A robot's flipper shaft must stay coupled to its gearbox while the shaft's bearings are moved sideways to tension a belt. Design the floating middle piece.

Datum: the gearbox-side hub's face, on its axis.
- Two hubs of hard-anodised aluminium, 44 across, face each other 4.4 apart.
- Each has a slot across its face, 8.06 wide and 5 deep. The slots cross at right angles.
- The far hub is hollow inside 25, and a screw head 15.2 across stands in it, 10 from the datum face.

The shafts may be 3 out of line in use, and 22 while the belt is changed, unloaded. Worst torque 80 N m, slow and reversing. Greased, inside a closed hull. Two per robot, 80 a year.

A disc with a tenon on each face, crossed like the slots, slides in both directions and still turns both hubs together.

The web is 4 mm thick, which leaves 0.2 mm of play at each hub. Tenons are 8 mm wide and 5 mm high, so 4.8 mm engage. On the hollow hub they bear only between radius 12.5 and 22 mm. With the shafts 3 mm out of line one side keeps only 6.5 mm, and 80 N m presses it with about 77 MPa.

I choose quenched and tempered 42CrMo4: steel slides better on hard-anodised aluminium than aluminium would, and the tenons keep their edges.

The blank is turned to 44 mm with a 16 mm bore; then one tenon is milled on each face. The far tenon ends 0.8 mm short of the screw head.

CAD program (FreeCAD, mm):

```python
"""Coupling disc. Greased; its tenons cross at right angles. z = 0 is the web's face on the gearbox side, 0.2 beyond the datum; z runs to the hollow hub."""

import FreeCAD as App
import Part
from FreeCAD import Vector

COUPLING_D = 44
COUPLING_WEB = 4
COUPLING_BORE = 16
TENON_W, TENON_H = 8, 5

height = COUPLING_WEB + 2 * TENON_H
base = Vector(0, 0, -TENON_H)
disc = Part.makeCylinder(COUPLING_D / 2, height, base)
disc = disc.cut(Part.makeCylinder(COUPLING_BORE / 2, height, base))

beside = (COUPLING_D + TENON_W) / 2
for side in (-1, 1):
    near = side * beside - COUPLING_D / 2
    disc = disc.cut(Part.makeBox(COUPLING_D, COUPLING_D, 2 * TENON_H, Vector(-COUPLING_D / 2, near, -2 * TENON_H)))
    disc = disc.cut(Part.makeBox(COUPLING_D, COUPLING_D, 2 * TENON_H, Vector(near, -COUPLING_D / 2, COUPLING_WEB)))

result = disc
Part.show(result)
```
